The hollow base of a robot is open underneath, and its cables hang inside. Before the robot is bolted to its table, the opening has to be closed from below.

Datum: the sole of the base, which rests on the table.
- Recess in the sole: Ø207, 8 mm deep, with a flat floor.
- Opening in that floor: Ø186.
- Four M3 threads in the floor, 8 mm deep, on a Ø196 circle at 45° to the base's sides.
- Nothing, screw heads included, may touch the table.
- The cables don't rest on the part; it only keeps hands and dirt out during handling and use.
- Dry indoor air; the part is out of sight.
- 400 are needed a year.

With no load and no view of it, a flat disc is enough. It is laser-cut from 1.5 mm galvanised sheet, which needs no paint in a dry hall.

The disc is Ø205. That leaves 1 mm all round in the recess, so it drops in without fitting, and it still overlaps the Ø186 opening by 9.5 mm.

Four 3.4 mm holes on the Ø196 circle take M3 button screws. Between each hole and the rim there remain 102.5 − 98 − 1.7 = 2.8 mm of metal.

Sheet and screw head together are about 3.2 mm high, so nearly 5 mm of the recess stays free above the table. There is no need for countersinks or a dished shape.

The part in FreeCAD (millimetres):

```python
"""Bottom cover. z = 0 is the face that lies on the recess floor, 8 mm above the sole; z runs down toward the table."""

import math
import FreeCAD as App
import Part
from FreeCAD import Vector

CLEAR = {3: 3.4, 4: 4.5, 5: 5.5, 6: 6.6, 8: 9, 10: 11}


def ring_of(diameter, count, start=0):
    """Places on a bolt circle."""
    return [polar(diameter / 2, start + 360 * k / count) for k in range(count)]


def polar(radius, angle):
    return radius * math.cos(math.radians(angle)), radius * math.sin(math.radians(angle))


BOTTOM_COVER = (205, 1.5)
BOTTOM_SCREWS = ring_of(196, 4, 45)


def holes(points, d, depth):
    return [Part.makeCylinder(d / 2, depth, Vector(x, y, 0)) for x, y in points]


def make_bottom_cover():
    plate = Part.makeCylinder(BOTTOM_COVER[0] / 2, BOTTOM_COVER[1])
    return plate.cut(holes(BOTTOM_SCREWS, CLEAR[3], BOTTOM_COVER[1]))


result = make_bottom_cover()
Part.show(result)
```
